In a prosthetic thumb the worm wheel stands still and its motor housing rolls round it through 60°. One flat lever on each side of the wheel ties it to the thumb's base. Measure from the wheel's axis, back toward the base and up. The wheel's hub is 4.58 mm, with 1.65 mm of its length free for the lever. A 2 mm shear pin sits 2 mm back and 3.6 mm up. M1.6 screws in the base lie 15.5 mm back, at 1.9 and 7.3 mm up. The lever moves in a pocket of the housing; with the thumb closed, the pocket's rounded corner comes to 5.93 mm back and 6.47 mm up beside the lever's outer face. With it open, the lever must stop the housing on a flat 4.8 mm from the axis. That flat's normal points down and 41° backward, and the flat begins 6.3 mm forward along it. The pair carries 1.48 N m. At two a hand, 240 are made each year.

Half of 1.48 N m in a space 1.65 mm wide calls for steel, so I cut the lever by laser from 1.5 mm 304 sheet. The hub's bore is reamed to 4.6 mm, and the screw holes are tapped M1.6, so no nuts are needed. The pin's hole is reamed with the wheel and the other lever in place, so all three share the load.

The arm runs from the hub to the two screws. A straight upper edge would run 0.4 mm into the housing's corner when the thumb closes. A shallow hollow of 4 mm radius clears it by 0.2 mm. About 9 mm of depth is left there, so 0.74 N m gives at most 0.74 / (1.5 × 9² / 6 mm³) = 37 MPa.

A heel on the hub's rim reaches 7.3 mm out and laps the housing's flat by 1 mm. It takes the open thumb's load before worm and shear pin do.

CAD program (CadQuery, mm):

```python
"""Thumb lever. It lies flat, with Z along the wheel's axis, X back toward the base and Y up."""

import math
import cadquery as cq

PIN_D = 2
PRESS = 0.02
HUB_D = 4.6
PIN_CIRCLE = 4.1
PIN_ANGLE = -120
BLOCK_TOP = 4.8
LEVER_T, LEVER_R, LEVER_END, LEVER_THREAD = 1.5, 6, 2.3, 1.6
STOP_REACH, STOP_TOP, STOP_ROUND = 7.3, 8, 0.3  # the lever's heel, with a buttress behind it
STOP_HEEL = ((0, 0), (LEVER_R, 0), (LEVER_R, BLOCK_TOP), (STOP_REACH, BLOCK_TOP), (STOP_REACH, 5.8), (5, STOP_TOP), (2, STOP_TOP), (0, LEVER_R))  # as it lies on the housing when the joint is open
SMALL_LEAD_IN = 0.15
OPEN_LEAN = -10
DRUM_R = 4.9
THUMB_OPEN = 49
THUMB_LEVER_SCREWS = ((15.5, 7.3), (15.5, 1.9))
LEVER_RELIEF_AT, LEVER_RELIEF_R = (4.9, 10.1), 4  # a hollow in the thumb lever's edge clears the housing when the thumb is closed


def polar(radius, angle):
    """A place (X, Y) beside the wheel's axis, with the angle counted from Y toward X."""
    return radius * math.sin(math.radians(angle)), radius * math.cos(math.radians(angle))


def belt(*circles):
    """The outline of a belt round circles (u, v, r), listed counter-clockwise."""
    count = len(circles)
    normals = []
    for a, b in zip(circles, circles[1:] + circles[:1]):
        normals.append(math.atan2(b[1] - a[1], b[0] - a[0]) - math.acos((a[2] - b[2]) / math.dist(a[:2], b[:2])))
    on = lambda c, t: (c[0] + c[2] * math.cos(t), c[1] + c[2] * math.sin(t))
    path = cq.Workplane("XY").moveTo(*on(circles[0], normals[-1]))
    for k, circle in enumerate(circles):
        first, last = normals[k - 1], normals[k]
        path = path.threePointArc(on(circle, first + (last - first) % math.tau / 2), on(circle, last))
        path = path.lineTo(*on(circles[(k + 1) % count], last))
    return path.close()


THUMB_TURN = OPEN_LEAN - THUMB_OPEN - 90


def wheel_pin(turn):
    return polar(PIN_CIRCLE, PIN_ANGLE - turn)


relief = cq.Workplane("XY").center(*LEVER_RELIEF_AT).circle(LEVER_RELIEF_R).extrude(LEVER_T)
arm = (
    belt((0, 0, DRUM_R), *[(y, z, LEVER_END) for y, z in THUMB_LEVER_SCREWS[::-1]])
    .extrude(LEVER_T)
    .cut(relief)
)

heel = (
    cq.Workplane("XY")
    .polyline(STOP_HEEL)
    .close()
    .extrude(LEVER_T)
    .edges("|Z")
    .edges(cq.selectors.NearestToPointSelector((LEVER_R, BLOCK_TOP, LEVER_T / 2)))
    .fillet(STOP_ROUND)
    .rotate((0, 0, 0), (0, 0, 1), THUMB_TURN - OPEN_LEAN)
)

lever = cq.Workplane("XY").circle(LEVER_R).extrude(LEVER_T).union(arm).union(heel)

# each bore has a chamfer where its pin enters
for place, size in (((0, 0), HUB_D), (wheel_pin(THUMB_TURN), PIN_D - PRESS)):
    lever = (
        lever.faces(">Z")
        .workplane(origin=(0, 0, LEVER_T))
        .pushPoints([place])
        .cskHole(size, size + 2 * SMALL_LEAD_IN, 90)
    )

result = (
    lever.faces(">Z")
    .workplane(origin=(0, 0, LEVER_T))
    .pushPoints(THUMB_LEVER_SCREWS)
    .hole(LEVER_THREAD)
)
```
